The nose of a robot vacuum rests on one swivelling caster. Please design the piece between its roller and its upright stem.

- Stem: steel, 4 mm, with a head 7 mm across and 1.2 mm thick at its lower end. It turns in the chassis.
- Well in the belly: 35 mm across, roof 26.2 mm above the floor. The belly is at 11.5 mm.
- Roller: barrel-shaped, 18 mm in diameter, 15 mm wide, fixed on a steel pin 3 mm across and 20 mm long.

The roller must trail by itself. It carries about 4 N, and 50 N when the robot is set down hard. Thresholds come from the front. Hair winds itself in, so the owner has to get the roller out and back without tools, many times. 50,000 a year.

Taking the roller out by hand calls for a snap that survives repetition, so I use acetal, which is springy and also slides well on the well's roof.

Two cheeks hold the pin, 2.1 mm thick at the root and 1.85 mm at the pin, with about 0.3 mm beside the roller. Each has a 3.2 mm seat, open downward through a 2.6 mm throat. A slit frees a finger 1.25 mm thick and about 9 mm long beside it. It bends 0.4 mm to let the pin by, a strain of about 0.9 percent. The robot's weight pushes the pin up into its seat, away from the throat, and at 50 N the seats carry 6.4 MPa, as the slit over each leaves 2.1 mm of the pin's 3 mm width to bear on.

The trail is 4.5 mm. That puts the roller's rear 13.5 mm from the stem, inside a skirt of 15 mm inner radius which keeps hair out of the well. From 6 mm ahead of the stem the skirt rises at 33 degrees and ends above the belly, so it doesn't catch on a threshold.

The stem presses into a 3.94 mm hole. One slide in the mould forms the pin's seats.

CAD program (CadQuery, mm):

```python
"""Caster fork."""

from math import cos, radians, sin, tan
import cadquery as cq

CORNER_R = 0.9
DRAFT = 0.6
CASTER_ROOF = 26.2
CASTER_R, CASTER_W, TRAIL, STEM_D = 9, 15, 4.5, 4

FORK_FOOT = 6
FORK_TOP = 22
STEM_HEAD = (19, 20.2)
FORK_BORE = 3.2
FORK_THROAT = 2.6
FORK_SLIT = 17
FORK_RAMP = (6, 33)

REACH = CASTER_W / 2 + 3  # from the middle to just past a cheek

fork = (
    cq.Workplane("XZ")
    .polyline([
        (0, CASTER_ROOF), (4, CASTER_ROOF), (4.1, FORK_TOP), (15, FORK_TOP), (16.4, FORK_TOP - 1.5),
        (16.6, FORK_FOOT), (15.1, FORK_FOOT), (14.8, STEM_HEAD[1]), (0, STEM_HEAD[1]),
    ])
    .close()
    .revolve(360, (0, 0, 0), (0, 1, 0))
)

# The cheeks narrow towards the foot and end inside the round wall
inset = (FORK_TOP - 1 - FORK_FOOT) * tan(radians(DRAFT))
cheek_in, cheek_out = CASTER_W / 2 + 0.2, CASTER_W / 2 + 2.3
cheeks = (
    cq.Workplane("XZ")
    .polyline([
        (cheek_in, FORK_TOP - 1), (cheek_out, FORK_TOP - 1),
        (cheek_out - inset, FORK_FOOT), (cheek_in + inset, FORK_FOOT),
    ])
    .close()
    .extrude(20, both=True)
    .intersect(
        cq.Workplane("XY", origin=(0, 0, FORK_FOOT)).circle(31.4 / 2).extrude(FORK_TOP - 1.5 - FORK_FOOT)
    )
)
fork = fork.union(cheeks).union(cheeks.mirror("YZ"))

# The inside corners: under the roof, along the cheeks, and around the stem
fork = (
    fork.edges(cq.selectors.BoxSelector((-14, -14.5, FORK_FOOT + 1), (14, 14.5, STEM_HEAD[1] + 0.1)))
    .add(fork.edges(cq.selectors.RadiusNthSelector(1)))
    .fillet(CORNER_R)
)

fork = fork.cut(
    cq.Workplane("XY", origin=(0, 0, STEM_HEAD[1]))
    .circle((STEM_D - 0.06) / 2)
    .extrude(CASTER_ROOF - STEM_HEAD[1])
)

ramp_end = (
    FORK_RAMP[0] + 16 * cos(radians(FORK_RAMP[1])),
    FORK_FOOT + 16 * sin(radians(FORK_RAMP[1])),
)
fork = fork.cut(
    cq.Workplane("YZ")
    .polyline([(FORK_RAMP[0], FORK_FOOT), (20, FORK_FOOT - 1), ramp_end])
    .close()
    .extrude(20, both=True)
)

# The roller's pin snaps up past a finger in each cheek
throat = (
    cq.Workplane("XY", origin=(0, (FORK_THROAT - FORK_BORE) / 2 - TRAIL, FORK_FOOT))
    .rect(2 * REACH, FORK_THROAT)
    .extrude(CASTER_R - FORK_FOOT)
)
slit = (
    cq.Workplane("XY", origin=(0, (2.8 + 4) / 2 - TRAIL, FORK_FOOT))
    .rect(2 * REACH, 4 - 2.8)
    .extrude(FORK_SLIT - FORK_FOOT, taper=DRAFT)
)
lead_in = (
    cq.Workplane("YZ")
    .polyline([(-TRAIL - 2.2, FORK_FOOT), (-TRAIL + 1.8, FORK_FOOT), (-TRAIL - 0.3, FORK_FOOT + 3.5)])
    .close()
    .extrude(REACH, both=True)
)
fork = fork.cut(throat).cut(slit).cut(lead_in)

# The pin's seat, and the slit that frees the finger
slit_y0, slit_y1 = 0.6 - TRAIL, FORK_BORE / 2 - 0.05 - TRAIL
seat = (
    cq.Workplane("YZ", origin=(-11, 0, 0))
    .moveTo(-TRAIL, CASTER_R)
    .circle(FORK_BORE / 2)
    .extrude(31)
    .moveTo((slit_y0 + slit_y1) / 2, (CASTER_R + FORK_SLIT) / 2)
    .rect(slit_y1 - slit_y0, FORK_SLIT - CASTER_R)
    .extrude(31)
)

result = fork.cut(seat)
```
